Needed: 1,500 a year of the hinged lid over the needles of a bench plate washer. Millimetres: x from the rear, y from the left, z from the bench.

- It turns on two fixed 5.9 mm pins at x 14, z 96, which stand 3 mm out of lugs with outer faces at y 4.35 and 142.15.
- Shut, it clears the lift column, up to z 166 at x 6, and the needle head: y 6 to 112 over its end plugs, front at x 212, screws up to z 164 at x 200.
- A carrier with a plate runs out below its front: y 6 to 138, up to z 118.
- It may rest on the deck at z 81, whose rear edge lies at x 1.3. A fixed housing stands right of y 148.
- One hand opens it with less than 5 N, and it stays open.
- Shut, it takes 50 N from a leaning hand; nothing may stay bent.
- Top at most z 210.
- Wiped with detergent and ethanol, 15 to 35 °C.

The lid must be light to lift, yet cover a tall head and leave the front free for the carrier. It is one PC-ABS moulding with 3 mm walls and 1 degree of draft.

The front edge ends at about z 135, 17 mm above the tallest load on the carrier. The side walls are cut away in an arch, with a lobe round each pivot. The 6.4 mm pivot holes are drilled after moulding and turn freely on the 5.9 mm pins.

Shut, a foot on the right wall stands on the deck at x 50 to 62. A 50 N push 200 mm ahead of the pivot loads that foot with 50 x 200 / 48 = 208 N. Whether the shell takes this without lasting bend is still to be tested.

Lifting takes an estimated 1 N at the front edge. The lid opens by 96 degrees, until its rear wall lands on the deck's edge. By then its weight lies behind the pivot and holds it open. The roof has a wide, shallow scoop, and the left side a groove.

The model, in CadQuery:

```python
"""Hood, about its pivot: the origin lies at x 14, y 73.25, z 96 of the brief. Shut, it stands turned 4 degrees about y, front up."""

import math
import cadquery as cq

DECK_Z = 81
WALL = 3
DRAFT = 1
SHUT_OFF = 3
PIVOT_Z = 96
HOOD_HALF = 72.5
HOOD_TILT = 4
HOOD_REAR, HOOD_REAR_EDGE, LOBE_R, LOBE_DROP, HOOD_LOW = -13, 12.5, 13, 1.7, -24
HOOD_APEX, HOOD_R, HOOD_BEVEL = (46, 87.5), 480, (12, 3.5)
HOOD_FRONT, HOOD_FRONT_R, HOOD_FRONT_LEAN, HOOD_BROW = 216.5, 600, 5.5, ((207.5, 55), (197, 63.5))
HOOD_ARCH = [(11, -8.6), (27, 4.5), (45, 13.5), (68, 20), (94, 23.5), (155, 26), (220, 24.3)]
HOOD_GROOVE, GROOVE_W, GROOVE_DEEP = [(-16, 76.5), (100, 60), (200, 23.5)], 1.2, 0.8
SCOOP_REAR, SCOOP_HALF, SCOOP_FOOT, SCOOP_TIP = (-12, 84), 47, (92, 78.5), (150, 76.1)
SCOOP_W, BANK, BANK_DEEP = 130, (11, -6.25), 8  # two sloping banks carry the wall from the scoop up to the bevels
HOOD_FOOT_X = 48  # the right wall stands on the deck up to here
PIVOT_HOLE = 6.4


def about(middle, size):
    return middle - size / 2, middle + size / 2


def block(x, y, z, r=0, taper=0):
    """A block between limits, x and y taken at z[0]. It narrows toward z[1]."""
    outline = cq.Sketch().rect(x[1] - x[0], y[1] - y[0])
    if r:
        outline = outline.vertices().fillet(r)
    return (
        cq.Workplane("XY", origin=(sum(x) / 2, sum(y) / 2, z[0]))
        .placeSketch(outline)
        .extrude(z[1] - z[0], taper=taper)
    )


def arch(x, top, radius, y, bevel, inset):
    """A wheel about y whose bevelled rim is the top of a housing."""
    r, side = radius - inset, inset * math.tan(math.atan2(bevel[1], bevel[0]) / 2)
    rim = [(0, y[0] - bevel[0] + side), (r - 2 * bevel[1], y[0] - bevel[0] + side), (r, y[0] + bevel[0] + side)]
    rim += [(a, sum(y) - b) for a, b in rim[::-1]]
    return (
        cq.Workplane("YZ", origin=(x, 0, top - radius))
        .polyline([(b, -a) for a, b in rim])
        .close()
        .revolve(360, (0, 0, 0), (1, 0, 0))
    )


def beyond(origin, normal, inset=0):
    """The room in front of a plane."""
    return (
        cq.Workplane(cq.Plane(origin=origin, normal=normal))
        .workplane(offset=-inset)
        .rect(1000, 1000)
        .extrude(500)
    )


def hollow_of(body, wall):
    """The room inside a shell, its corners round by half the wall."""
    skin = body(1.5 * wall).solids().val().shell([], wall / 2)
    outside = max(skin.Shells(), key=lambda s: s.BoundingBox().DiagonalLength)
    return cq.Workplane(obj=cq.Solid.makeSolid(outside))


def hood_scoop(inset):
    """The V-shaped scoop: a floor and two flanks."""
    scoop = block((-20, 170), about(0, 2 * HOOD_HALF), (60, 100))
    foot, tip = (cq.Vector(x, 0, z) for x, z in (SCOOP_FOOT, SCOOP_TIP))
    left, right = (cq.Vector(SCOOP_REAR[0], side * SCOOP_HALF, SCOOP_REAR[1] - 0.5) for side in (-1, 1))
    for a, b in ((right, left), (left, tip), (tip, right)):
        scoop = scoop.intersect(beyond(foot, (a - foot).cross(b - foot), inset))
    return scoop.cut(arch(HOOD_APEX[0], HOOD_APEX[1] - BANK_DEEP, HOOD_R - BANK_DEEP, about(0, SCOOP_W), BANK, inset))


def hood_body(inset):
    low = HOOD_LOW - inset
    spread = -low * math.tan(math.radians(DRAFT)) - inset
    r0, r1 = (HOOD_FRONT_R - inset - z * math.tan(math.radians(HOOD_FRONT_LEAN)) for z in (low, 95))
    front = (
        cq.Workplane("XZ", origin=(HOOD_FRONT - HOOD_FRONT_R, 0, 0))
        .polyline([(0, low), (-r0, low), (-r1, 95), (0, 95)])
        .close()
        .revolve(360, (0, 0, 0), (0, 1, 0))
    )
    body = block((HOOD_REAR - spread, 230), about(0, 2 * (HOOD_HALF + spread)), (low, 95), 0, DRAFT).intersect(front)
    if not inset:
        body = body.edges().filter(lambda e: abs(e.tangentAt(0).z) > 0.9).fillet(4)
    (x0, z0), (x1, z1) = HOOD_BROW
    return (
        body.intersect(arch(*HOOD_APEX, HOOD_R, about(0, 2 * HOOD_HALF - 3), HOOD_BEVEL, inset))
        .cut(beyond((x0, 0, z0), (z1 - z0, 0, x0 - x1), inset))
        .cut(hood_scoop(inset))
    )


def hood_groove(length):
    """The groove along the left side, with the room outside it."""
    points = [cq.Vector(x, z, 0) for x, z in HOOD_GROOVE]
    centre = cq.Edge.makeThreePointArc(*points).arcCenter()
    radius = (points[0] - centre).Length
    outer, inner = (
        [(centre + (p - centre) * (r / radius)).toTuple()[:2] for p in points]
        for r in (radius + GROOVE_W / 2, radius - GROOVE_W / 2)
    )
    return (
        cq.Workplane("XZ", origin=(0, 5 - HOOD_HALF, 0))
        .moveTo(*outer[0])
        .threePointArc(outer[1], outer[2])
        .lineTo(*inner[2])
        .threePointArc(inner[1], inner[0])
        .close()
        .extrude(length)
        .intersect(beyond((0, GROOVE_DEEP - HOOD_HALF, 0), (0, -1, math.tan(math.radians(DRAFT)))))
    )


def hood_side(half):
    """The side view: lobe and arch, and on the right a foot."""
    c, s = math.cos(math.radians(HOOD_TILT)), math.sin(math.radians(HOOD_TILT))
    z = DECK_Z - PIVOT_Z
    deck = [(x * c + z * s, z * c - x * s) for x in (HOOD_FOOT_X - 12, HOOD_FOOT_X)]
    foot = (
        cq.Workplane("XZ")
        .polyline([(0, 0), (0, -LOBE_DROP - LOBE_R + 1), *deck, (HOOD_FOOT_X + 25, 30)])
        .close()
        .extrude(-half)
    )
    return (
        cq.Workplane("XZ")
        .spline(HOOD_ARCH)
        .lineTo(220, 95)
        .lineTo(-15, 95)
        .lineTo(-15, HOOD_REAR_EDGE)
        .lineTo(-LOBE_R, -LOBE_DROP)
        .threePointArc((0, -LOBE_DROP - LOBE_R), HOOD_ARCH[0])
        .close()
        .extrude(half, both=True)
        .union(foot)
    )


def hood_window():  # between the lobes
    lean = (HOOD_REAR_EDGE - HOOD_LOW) * math.tan(math.radians(SHUT_OFF))
    return block((-50, -5), about(0, 2 * (HOOD_HALF - WALL - 0.1 + lean)), (HOOD_LOW, HOOD_REAR_EDGE), 4, SHUT_OFF)


def hood_moulding():
    return (
        hood_body(0)
        .cut(hollow_of(hood_body, WALL))
        .intersect(hood_side(HOOD_HALF + 2))
        .cut(hood_window())
        .cut(hood_groove(10))
    )


pivot = cq.Workplane("XZ").circle(PIVOT_HOLE / 2).extrude(HOOD_HALF + 1, both=True)
hood = hood_moulding().cut(pivot)

result = hood
```
